Pairs of these lugs stand across the top edge of a 10 mm thick hook beam, each pair holding an M8 bolt that runs along the beam, 18 mm above that edge. At two places the bolt carries the sewn eye of a lifting strap, round a 12 mm sleeve, with up to 1,533 N per pair at the hoist's overload limit; at the third a link with a 16 mm end radius swings round it. Beside each lug the edge steps up by 3 mm, 0.1 mm from the lug's face: between the pair at the straps, outside the pair at the link. The beam is at least 26 mm deep at each place, the hook is lowered to a wet floor at every lift, and 180 lugs are used a year.

One shape serves all three places. The bolt's height suits the tightest of them: the link's 16 mm end clears the beam by 2.

The load pulls the lug straight up off the beam, so a butt weld on the edge would be the weak point. I give the lug a slot 10.4 wide and 16 deep that straddles the beam. With 0.4 of play over only 4 mm of plate, the slot alone would let it twist by 5°, so it is pushed against the beam's step, which squares it. The welds run down the beam's sides in shear.

Each lug takes 767 N. In 4 mm plate the bolt presses with 24 MPa, and the 34 mm width leaves 102 mm² beside the 8.4 hole, under 8 MPa. It is laser-cut from S355, tumbled, then coated with the beam.

The model, in FreeCAD:

```python
"""Hook lug. Its bolt hole at the origin; the slot straddles the beam."""

import FreeCAD as App
import Part
from FreeCAD import Vector

TONGS_TOP = 1094
TONGS_STEP = 20
TONGS_BOTTOM = TONGS_TOP - 4 * TONGS_STEP
LINK_BOLT_HOLE = 8.4
BEAM_T = 10
BEAM_TOP = 996
LUG_T, LUG_R, LUG_RISE, LUG_DROP, LUG_PLAY = 4, 17, TONGS_BOTTOM - BEAM_TOP, 16, 0.4


def round_corners(solid, y, radius):
    """Round the two upright outer edges at height y of the outline."""
    edges = [
        e for e in solid.Edges
        if abs(abs(e.CenterOfMass.x) - LUG_R) < 1e-4 and abs(e.CenterOfMass.y - y) < 1e-4
    ]
    return solid.makeFillet(radius, edges)


low, seat, half = -LUG_RISE - LUG_DROP, -LUG_RISE, (BEAM_T + LUG_PLAY) / 2
top = LUG_R - 2
points = [(half, low), (LUG_R, low), (LUG_R, top), (-LUG_R, top), (-LUG_R, low), (-half, low), (-half, seat), (half, seat)]
shape = Part.makePolygon([Vector(x, y, 0) for x, y in points + points[:1]])
p = Part.Face(shape).extrude(Vector(0, 0, LUG_T))
p = round_corners(p, low, 3)
p = round_corners(p, top, 10)
p = p.cut(Part.makeCylinder(LINK_BOLT_HOLE / 2, LUG_T))

result = p
Part.show(result)
```
